A drone's camera needs a mount that keeps rotor vibration out of the picture and lets the pilot set its tilt by hand. Lengths are in mm from the pivot's centre, forward along the line of sight.
- The camera body is 13.4 wide and 12.4 high, from 5.0 behind to 2.4 ahead. A barrel 8.5 across continues forward. With its lens it weighs 6.8 g. The body goes in from behind, before the lens is fitted.
- A lens 16.9 across begins 4.0 ahead.
- The hood's cheeks stand 8.7 to either side. An M1.4 screw enters through each on the pivot's axis, its tip 6.9 from the centre.
- The set tilt must hold in flight.
- A pocket in the hood above, 2.4 wide and 13.2 up from the pivot, limits the tilt. Its ends expect a tooth with faces 2.3 and 4.6 ahead.
- 3,000 a year.

The mount is itself the spring, so it is moulded in TPU as a sleeve with 1.1 mm walls. Its pocket is 0.1 mm tight on each side and stretches round the camera. A front lip stops the body and ends at 3.4 mm, clear of the lens. In the floor, a latch 4 mm wide at its root snaps up 0.7 mm behind the camera. It narrows toward its barb, so that the mould's steel faces close at an angle.

TPU holds an M1.4 thread poorly, so a 2.3 mm brass insert is melted into a 2.0 mm hole in each side boss, against a shoulder. The bosses reach 8.85 mm, so each cheek squeezes them by 0.15 mm, and that friction holds the tilt.

A tooth 1.6 mm thick rises to 12.8 mm and meets the ends of the hood's pocket. How steady the picture is remains to be tested.

CAD program (OpenSCAD, mm):

```openscad
// Camera cradle.

$fn = 96;
eps = 0.01;

SCREW_CLEAR = 1.5;
HOOD_R = 10.2;
HOOD_WALL = 1.5;
HOOD_IN = HOOD_R - HOOD_WALL;
CAMERA_W = 13.4;
CAMERA_H = 12.4;
CAMERA_BACK = -5;
CAMERA_FACE = 2.4;
BARREL_D = 8.5;
// a soft sleeve, stretched round the camera
CRADLE_WALL = 1;
CRADLE_BACK = -3;
CRADLE_GRIP = 0.1;
// each boss is squeezed by its cheek, which holds the tilt
PIVOT_BOSS_D = 5;
PIVOT_SQUEEZE = 0.15;
LATCH_W = 4;
LATCH_SLIT = 1;
LATCH_BARB = 0.7;
LATCH_NOSE = 1.2;
LATCH_PLAY = 0.1;
SHUT_OFF = 4;  // lean of the mould's faces that close on each other; the latch narrows toward its barb by as much a side
INSERT_L = 1.5;
INSERT_HOLE = 2;
INSERT_LEAD = 0.2;
STOP_T = 1.6;
STOP_BACK = 2.3;
STOP_FRONT = 4.6;
STOP_ROOT = 10.2;
STOP_TIP = 12.8;

front = CAMERA_FACE + CRADLE_WALL;
floor = CRADLE_GRIP - CAMERA_H / 2;
top = CAMERA_H / 2 + CRADLE_WALL;
catch = CAMERA_BACK - LATCH_PLAY;

POCKET_R = 1;
POCKET_FILLET = 0.3;
POCKET_CHAMFER = 0.3;
BOSS_CHAMFER = 0.4;

module rounded_rectangle(w, h, r) {
    offset(r = r) square([w - 2 * r, h - 2 * r], center = true);
}

// A profile in y and z, extruded to both sides of x = 0
module across(width) {
    rotate([90, 0, 90]) linear_extrude(width, center = true) children();
}

// From the camera's pocket outward along z: room for the screw's tip, the shoulder, the insert's seat and its lead-in.
module insert_hole() {
    wall = CAMERA_W / 2 - CRADLE_GRIP;
    seat = HOOD_IN - INSERT_L;
    face = HOOD_IN + PIVOT_SQUEEZE;
    r = INSERT_HOLE / 2;
    rotate_extrude() polygon([
        [0, wall - eps], [SCREW_CLEAR / 2, wall - eps], [SCREW_CLEAR / 2, seat],
        [r, seat], [r, face - INSERT_LEAD], [r + INSERT_LEAD, face],
        [r + INSERT_LEAD, face + eps], [0, face + eps]
    ]);
}

module pivot_bosses() {
    length = 2 * (HOOD_IN + PIVOT_SQUEEZE);
    rotate([0, 90, 0]) hull() {
        cylinder(d = PIVOT_BOSS_D, h = length - 2 * BOSS_CHAMFER, center = true);
        cylinder(d = PIVOT_BOSS_D - 2 * BOSS_CHAMFER, h = length, center = true);
    }
}

// Joins a copy of the child at each corner of the camera's pocket
module pocket_hull() {
    x = CAMERA_W / 2 - CRADLE_GRIP - POCKET_R;
    y = -floor - POCKET_R;
    hull() for (i = [-1, 1], j = [-1, 1]) translate([i * x, j * y, 0]) children();
}

module pocket() {
    // rounded where the walls meet the front
    pocket_hull() rotate_extrude() polygon(concat(
        [[0, CRADLE_BACK - eps], [POCKET_R, CRADLE_BACK - eps]],
        [for (a = [0 : 5 : 90]) [
            POCKET_R - POCKET_FILLET + POCKET_FILLET * cos(a),
            CAMERA_FACE - POCKET_FILLET + POCKET_FILLET * sin(a)
        ]],
        [[0, CAMERA_FACE]]
    ));
    // chamfered mouth
    pocket_hull() translate([0, 0, CRADLE_BACK - eps])
        cylinder(r1 = POCKET_R + POCKET_CHAMFER + eps, r2 = POCKET_R, h = POCKET_CHAMFER + eps);
}

module latch() {
    lean = tan(SHUT_OFF);
    tip = catch - LATCH_NOSE;
    drop = CAMERA_FACE - tip;
    intersection() {
        across(LATCH_W) polygon([
            [-top, CAMERA_FACE + eps], [-top, catch - 0.4], [0.4 - top, tip], [floor - 0.1, tip],
            [floor + LATCH_BARB, catch - 0.25], [floor + LATCH_BARB, catch],
            [floor, catch], [floor, CAMERA_FACE + eps]
        ]);
        rotate([90, 0, 0]) linear_extrude(top + 1) polygon([
            [-LATCH_W / 2 - lean, CAMERA_FACE + 1],
            [-LATCH_W / 2 + (drop + 1) * lean, tip - 1],
            [LATCH_W / 2 - (drop + 1) * lean, tip - 1],
            [LATCH_W / 2 + lean, CAMERA_FACE + 1]
        ]);
    }
}

// The camera's soft mount. Built with the optical axis along z and up along y.
module camera_cradle() {
    difference() {
        union() {
            translate([0, 0, CRADLE_BACK]) linear_extrude(front - CRADLE_BACK)
                rounded_rectangle(CAMERA_W + 2 * CRADLE_WALL, 2 * top, 1 + CRADLE_WALL);
            pivot_bosses();
            // the tooth that stops the tilt
            across(STOP_T) polygon([
                [0, 0], [top, 0], [STOP_ROOT, STOP_BACK], [STOP_TIP, STOP_BACK],
                [STOP_TIP, STOP_FRONT], [STOP_ROOT, STOP_FRONT], [top, front], [0, front]
            ]);
        }
        pocket();
        cylinder(r = BARREL_D / 2 + 1, h = 2 * (front + eps), center = true);
        for (a = [90, -90]) rotate([0, a, 0]) insert_hole();

        // A latch in the floor snaps up behind the camera; the window ahead of its barb lets the mould in
        translate([-LATCH_W / 2 - LATCH_SLIT, -top - eps, CRADLE_BACK - eps])
            cube([LATCH_W + 2 * LATCH_SLIT, 2 * CRADLE_WALL + eps, CAMERA_FACE - CRADLE_BACK + eps]);
        translate([-LATCH_W / 2, floor, CAMERA_FACE - eps])
            cube([LATCH_W, -floor, CRADLE_WALL + 2 * eps]);
    }
    latch();
}

camera_cradle();
```
